We need the sleeve that locks a leash carabiner's gate when turned by finger and thumb. Sizes in mm, heights from the hinge rivet up the gate's axis. The gate is 6.5 round, with a rib of 7.5 from 15.2 to 15.8. The frame's nose, 3.2 thick, hangs down to 25.8 on the outer side, its back 3.9 from the axis; the sleeve must end below 28.8. Locked, it blocks the nose. Turned 100°, it lets the nose out. As the gate then opens, a tongue 3 thick swings out on that same side, its heel 4.4 up, and must hold the sleeve turned. The rivet's rear head, 3.2 across, reaches 5.25 from the axis and is rest and stop; its front head reaches 3.85. A torsion spring, 8.5 across when free, sits above the rib, with a 0.7 wire leg at 16.3. Wet, gritty hands; 100,000 a year.

I turn the sleeve from 7075-T6 bar to 10.4 mm across and anodise it. Three knurled bands of 11 mm give wet fingers a hold.

Inside, a land of 6.7 mm runs from 3.2 to 14.9 mm. It is long enough to keep the sleeve straight, and its top stops 0.3 mm below the gate's rib. Above and below, the bore opens to 8.8 mm, for the spring and for the front rivet head, and leaves a 0.8 mm wall. That wall stands 0.5 mm behind the nose when locked.

A notch 6.4 mm wide and 5 mm deep lets the nose out. A 1 mm slit runs down from it to take the spring's leg. In line below is a window 4.2 mm wide for the tongue's heel. The land runs out to the skirt as a cone, so the window's wall stays in the heel's way as it swings. A step in the skirt's foot rests on the rear head, and its two ends give the 100°.

CAD program (FreeCAD, mm):

```python
"""Lock sleeve. Notch, slit and window face -y; a turn of TWIST from the locked place brings them to the nose."""

from math import cos, hypot, pi, radians, sin
import FreeCAD as App
import Part
from FreeCAD import Vector

SLEEVE_D, SLEEVE_FOOT, SLEEVE_TOP, SLEEVE_CHAMFER = 10.4, -3, 28.2, 0.2
LAND_D, LAND_FOOT, LAND_TOP, COUNTERBORE = 6.7, 3.2, 14.9, 8.8
TAPER_H = 1.4  # a cone from land to skirt, which keeps the window's wall in the heel's way as the gate swings
KNURL_D, BAND_Z, BAND_W, BAND_PITCH, BANDS = 11, 5.2, 4.4, 5.6, 3
KNURL_STARTS, KNURL_ROWS, KNURL_DEPTH, KNURL_ROOT = 32, 5, 0.2, 0.12
KNURL_STEP = BAND_PITCH / KNURL_ROWS
TWIST = 100
NOTCH_W, NOTCH_Z, NOTCH_R, NOTCH_LIP = 6.4, 23.2, 1.2, 1.5
SLIT_W, SLIT_Z = 1, 15.8
WINDOW_W, WINDOW_TOP, WINDOW_LIP, STEP_R = 4.2, 4.6, 0.8, 1
STOP_D = 3.2

O, Z = Vector(0, 0, 0), Vector(0, 0, 1)


def polygon(points):
    """A flat face with the given corners."""
    return Part.Face(Part.makePolygon(points + points[:1]))


def corner(x, z):
    """A sharp corner of an outline in the XZ plane."""
    return [Vector(x, 0, z)]


def arc(x, z, radius, start, end):
    """Three points of an arc about (x, z) in the XZ plane."""
    return [
        Vector(x + radius * cos(radians(a)), 0, z + radius * sin(radians(a)))
        for a in (start, (start + end) / 2, end)
    ]


def outline(*parts):
    """A face bounded by corners and arcs, with straight lines between them."""
    edges = []
    for part, following in zip(parts, parts[1:] + parts[:1]):
        if len(part) == 3:
            edges.append(Part.Arc(*part).toShape())
        edges.append(Part.makeLine(part[-1], following[0]))
    return Part.Face(Part.Wire(edges))


def knurled_band():
    """A ring of diamonds in staggered rows, about z = 0."""
    root = KNURL_D / 2 - KNURL_DEPTH
    wide, sunk = pi * root / KNURL_STARTS, KNURL_ROOT / 3
    inradius = wide * KNURL_STEP / hypot(wide, KNURL_STEP)

    def rhombus(x, inset):
        k = 1 - inset / inradius
        return [
            Vector(x, k * y, k * z)
            for y, z in ((wide, 0), (0, KNURL_STEP), (-wide, 0), (0, -KNURL_STEP))
        ]

    # the flanks slope at 45 degrees
    low = rhombus(root - sunk, KNURL_ROOT / 2 - sunk)
    high = rhombus(KNURL_D / 2, KNURL_ROOT / 2 + KNURL_DEPTH)
    flanks = [[low[i - 1], low[i], high[i], high[i - 1]] for i in range(4)]
    diamond = Part.Solid(Part.Shell([polygon(p) for p in [low, high] + flanks]))
    diamonds = [
        diamond.translated(Vector(0, 0, (i - KNURL_ROWS // 2) * KNURL_STEP))
        .rotated(O, Z, (i + 2 * j) * 180 / KNURL_STARTS)
        for i in range(KNURL_ROWS)
        for j in range(KNURL_STARTS)
    ]
    foot = Vector(0, 0, -BAND_W / 2)
    ring = Part.makeCylinder(KNURL_D, BAND_W, foot).cut(
        Part.makeCylinder((COUNTERBORE + SLEEVE_D) / 4, BAND_W, foot)
    )
    return (
        Part.makeCylinder(root, 2 * BAND_W, Vector(0, 0, -BAND_W))
        .fuse(Part.makeCompound(diamonds))
        .common(ring)
    )


def notch_line():
    """The edge of the notch that lets the nose out."""
    x, lip = NOTCH_W / 2, SLEEVE_D / 2 + 0.5
    return outline(
        corner(0, SLEEVE_TOP + 1),
        corner(-lip, SLEEVE_TOP),
        arc(-x - NOTCH_LIP, SLEEVE_TOP - NOTCH_LIP, NOTCH_LIP, 90, 0),
        arc(-x + NOTCH_R, NOTCH_Z + NOTCH_R, NOTCH_R, 180, 270),
        arc(x - NOTCH_R, NOTCH_Z + NOTCH_R, NOTCH_R, 270, 360),
        arc(x + NOTCH_LIP, SLEEVE_TOP - NOTCH_LIP, NOTCH_LIP, 180, 90),
        corner(lip, SLEEVE_TOP),
    )


def window_line():
    """The edge of the window for the tongue's heel."""
    x, lip = WINDOW_W / 2, WINDOW_W / 2 + 2 * WINDOW_LIP
    return outline(
        corner(0, SLEEVE_FOOT - 1),
        corner(-lip, SLEEVE_FOOT),
        arc(-x - WINDOW_LIP, SLEEVE_FOOT + WINDOW_LIP, WINDOW_LIP, 270, 360),
        corner(-x, WINDOW_TOP),
        corner(x, WINDOW_TOP),
        arc(x + WINDOW_LIP, SLEEVE_FOOT + WINDOW_LIP, WINDOW_LIP, 180, 270),
        corner(lip, SLEEVE_FOOT),
    )


r, bore, land, band = SLEEVE_D / 2, COUNTERBORE / 2, LAND_D / 2, knurled_band()

# rests on the rivet's rear head, and ends the turn both ways
apex = -STOP_D / 2 / sin(radians(TWIST / 2))
step = polygon(
    [Vector(apex, 0, SLEEVE_FOOT)]
    + [
        Vector(apex + KNURL_D * cos(radians(a)), KNURL_D * sin(radians(a)), SLEEVE_FOOT)
        for a in (-TWIST / 2, 0, TWIST / 2)
    ]
).extrude(Vector(0, 0, STOP_D / 2 - SLEEVE_FOOT))
top_edges = [e for e in step.Edges if e.CenterOfMass.z > STOP_D / 2 - 0.01]
step = step.makeFillet(STEP_R, top_edges).rotated(O, Z, 180 - TWIST / 2)

# the seams of sleeve and bands face -y, where slit and window open them
profile = [
    (r - SLEEVE_CHAMFER, SLEEVE_FOOT),
    (r, SLEEVE_FOOT + SLEEVE_CHAMFER),
    (r, SLEEVE_TOP - SLEEVE_CHAMFER),
    (r - SLEEVE_CHAMFER, SLEEVE_TOP),
    (bore + SLEEVE_CHAMFER, SLEEVE_TOP),
    (bore, SLEEVE_TOP - SLEEVE_CHAMFER),
    (bore, LAND_TOP),
    (land, LAND_TOP),
    (land, LAND_FOOT),
    (bore, LAND_FOOT - TAPER_H),
    (bore, SLEEVE_FOOT),
]
sleeve = polygon([Vector(0, -x, z) for x, z in profile]).revolve(O, Z, 360).cut(step)
for i in range(BANDS):
    sleeve = sleeve.fuse(
        band.rotated(O, Z, (i % 2) * 180 / KNURL_STARTS - 90)
        .translated(Vector(0, 0, BAND_Z + BAND_W / 2 + i * BAND_PITCH))
    )

# slit for the spring's leg; its end is round
slit = outline(
    arc(0, SLIT_Z + SLIT_W / 2, SLIT_W / 2, 180, 360),
    corner(SLIT_W / 2, SLEEVE_TOP),
    corner(-SLIT_W / 2, SLEEVE_TOP),
)
for face in (notch_line(), slit, window_line()):
    sleeve = sleeve.cut(face.extrude(Vector(0, -KNURL_D, 0)))

result = sleeve
Part.show(result)
```
